Crews pull this diffuser wall off a small quadcopter at every battery change, with its cap attached, and press it back on in the dark, one way round only. Heights count from the frame's top face, radii from the upright axis. Below, a fixed ring has barbs 8 mm wide at ±y with their crest at radius 31.25 and z = 0.6, guide ribs at radius 31.2, and a lug at -x up to z = 2.3; four diagonal arms, about 25.6 mm wide at radius 32, pass out with their tops at z = 0. Above, at z = 33, sits a cap of 26 mm radius whose hooks reach 2.8 mm down at 45°, 135° and 315° (8 mm wide) and 225° (13 mm), from radius 23.8 to 25.1, and need a 0.8 mm ledge. Contents reach radius 28 up to z = 14, narrow from there to 26 at z = 18, and reach 26 up to z = 26 and 21 at the top, where a nose 15 mm wide also reaches 23.7 at -y. It needs 50 mm² of air inlet at the back (+y), and 5,000 are made a year.

It flexes at every battery change and has to glow evenly, so I choose milky polypropylene, moulded, with a 0.8 mm wall that tapers from 29.8 to 26 mm radius. The skirt below is 1.05 mm thick and sits on the arms with four notches.

At ±y a bead 6 mm wide rides 0.6 mm over each fixed barb on 30° ramps. A slot 17 mm long above each bead frees the skirt to bend, and lets the mould reach the bead. I estimate 14 N to pull it off, still to be tested.

A tooth inside at +x lands on the lug if the shell is put on backwards. At the mouth, a ledge of 24.7 mm radius holds the cap's hooks. Shelves between them leave a gap of 13.6 mm at 225° and 8.6 mm at the other three hooks, so the cap goes in one way only. Over 19 mm at front and back the shelves are left out, for the nose and the air. Two notches at the back, 11.4 x 2.6 mm each, give 59 mm² of air.

The model, in CadQuery:

```python
"""Middle shell."""

import math
import cadquery as cq

Z_FRAME = 50  # underside of the frame
FRAME_T = 2
Z_DECK = Z_FRAME + FRAME_T
Z_SEAM = 85  # between middle shell and cap
SHUT_OFF = 3  # draft where the mould's halves shut on each other
DECK_R = 29.3
WALL, RIM_WALL = 0.8, 1.05
RIM_R, RIM_Z = 32.4, (-1.6, 3.5)  # skirt of the middle shell, from the deck
SHELL_SIDE = ((29.8, 4.2), (28.6, 18), (26, Z_SEAM - Z_DECK))
SHELL_MOUTH_R, SHELF_R = 24.7, 22.9
DETENT, DETENT_W, DETENT_RAMP, DETENT_Z = 0.6, 6, 30, 1.5  # the shell's two detents: depth, width, slope from upright, foot of the slope over the frame's underside
SPRING_L = 17  # slot in the rim that frees the skirt at each detent
HOOK_W = 8
CAP_HOOKS = ((45, HOOK_W), (135, HOOK_W), (225, 13), (315, HOOK_W))  # angle and width; the wide one passes only its own gap
SHELF_GAP = 19  # at the front for the top board's nose, at the back for the air
HOOD_VENTS, HOOD_VENT = (74, 106), (11.4, 2.6)  # air inlets at the back, under the cap's rim: angles; width and depth
ARM_NOTCH_W = 26.6
PLAY = 0.1
SKIRT_R = RIM_R - RIM_WALL


def turned(body, angle):
    """A body turned about z."""
    return body.rotate((0, 0, 0), (0, 0, 1), angle)


def sector(points, width):
    """A section turned about z, between two parallel sides a width apart, centred on +x."""
    ring = cq.Workplane("XZ").polyline(points).close().revolve(60, (0, 0, 0), (0, 1, 0))
    return turned(ring, -30).intersect(cq.Workplane().box(50, width, 100, centered=(False, True, True)))


def inward(line, steps=16):
    """Points one wall inside a shell's side."""
    points = []
    for k in range(steps + 1):
        p, d = line.positionAt(k / steps), line.tangentAt(k / steps)
        points.append((p.x - WALL * d.z, p.z + WALL * d.x))
    return points


BARB_R = SKIRT_R - PLAY
BEAD_R = BARB_R - DETENT
DETENT_RISE = (DETENT + PLAY) / math.tan(math.radians(DETENT_RAMP))
BEAD_Z = DETENT_Z - FRAME_T  # the bead's crest, from the deck


def hood_vent():
    """A notch in the middle shell's mouth, on +x."""
    (width, depth), (r, top) = HOOD_VENT, SHELL_SIDE[-1]
    x0, x1, height = SHELF_R - 1, r + 3, depth + 1
    spread = 2 * height * math.tan(math.radians(SHUT_OFF))
    return (
        cq.Workplane(origin=((x0 + x1) / 2, 0, top - depth))
        .rect(x1 - x0, width)
        .workplane(offset=height)
        .rect(x1 - x0 + spread, width + spread)
        .loft(ruled=True)
    )


(low, high), top = RIM_Z, SHELL_SIDE[-1]
inner = inward(cq.Edge.makeSpline([cq.Vector(r, 0, z) for r, z in SHELL_SIDE]), 2)
skirt, ledge, crest = SKIRT_R, top[1] - WALL, BEAD_Z
bead = sector([(skirt + 0.5, low), (skirt - 0.2, low), (BEAD_R, crest - 0.3), (BEAD_R, crest), (skirt, crest + DETENT_RISE), (skirt + 0.5, crest + DETENT_RISE)], DETENT_W)
window = sector([(skirt - RIM_WALL, high - 2), (skirt, high - 2), (skirt + 0.05, high + 2), (skirt - RIM_WALL - 0.05, high + 2)], SPRING_L)
baulk = sector([(DECK_R + 0.3, 0), (skirt + 0.3, 0), (skirt + 0.3, high - 0.5), (DECK_R + 0.2, high - 0.5)], WALL)

# arc from the rim up into the side
foot = (SHELL_SIDE[0][0] + 0.6, high)
arc = cq.Edge.makeTangentArc(cq.Vector(*foot), cq.Vector(-1, 0.15), cq.Vector(*SHELL_SIDE[0]))
arc_mid = arc.positionAt(0.5).toTuple()[:2]

shell = (
    cq.Workplane("XZ")
    .moveTo(*SHELL_SIDE[0])
    .spline(SHELL_SIDE[1:], includeCurrent=True)
    .lineTo(SHELL_MOUTH_R + 0.3, top[1])
    .lineTo(SHELL_MOUTH_R, top[1] - 0.3)
    .lineTo(SHELL_MOUTH_R, ledge)
    .lineTo(top[0] - 0.8, ledge)
    .spline([inner[1], inner[0]], includeCurrent=True)
    .lineTo(inner[0][0] + 0.2, high - RIM_WALL)
    .lineTo(skirt - 0.02, high - RIM_WALL)
    .lineTo(skirt + 0.03, low)
    .lineTo(RIM_R + 0.03, low)
    .lineTo(RIM_R - 0.03, high)
    .lineTo(*foot)
    .threePointArc(arc_mid, SHELL_SIDE[0])
    .close()
    .revolve(360, (0, 0, 0), (0, 1, 0))
    .edges(cq.selectors.RadiusNthSelector(-2))  # the rim's upper edge
    .fillet(0.6)
)

# notches that sit on the arms
shell = shell.cut(cq.Workplane().polarArray(RIM_R - 2, 45, 360, 4).rect(10, ARM_NOTCH_W).extrude(-5))

for angle in (90, 270):
    shell = shell.cut(turned(window, angle))  # the mould reaches each bead through this slot
    shell = shell.union(turned(bead, angle))

# shelves between the cap's hooks, which stop a cap that is turned wrong
shelves = (
    cq.Workplane(origin=(0, 0, ledge))
    .circle(top[0] - WALL + 0.15)
    .circle(SHELF_R)
    .extrude(WALL)
    .cut(cq.Workplane(origin=(0, 0, ledge)).box(SHELF_GAP, 2 * RIM_R, 4))
)
for angle, width in CAP_HOOKS:
    gap = cq.Workplane(origin=(SHELL_MOUTH_R, 0, ledge)).box(8, width + 6 * PLAY, 4)
    shelves = shelves.cut(turned(gap, angle))

shell = shell.union(shelves).union(baulk)
for angle in HOOD_VENTS:
    shell = shell.cut(turned(hood_vent(), angle))

result = shell
```
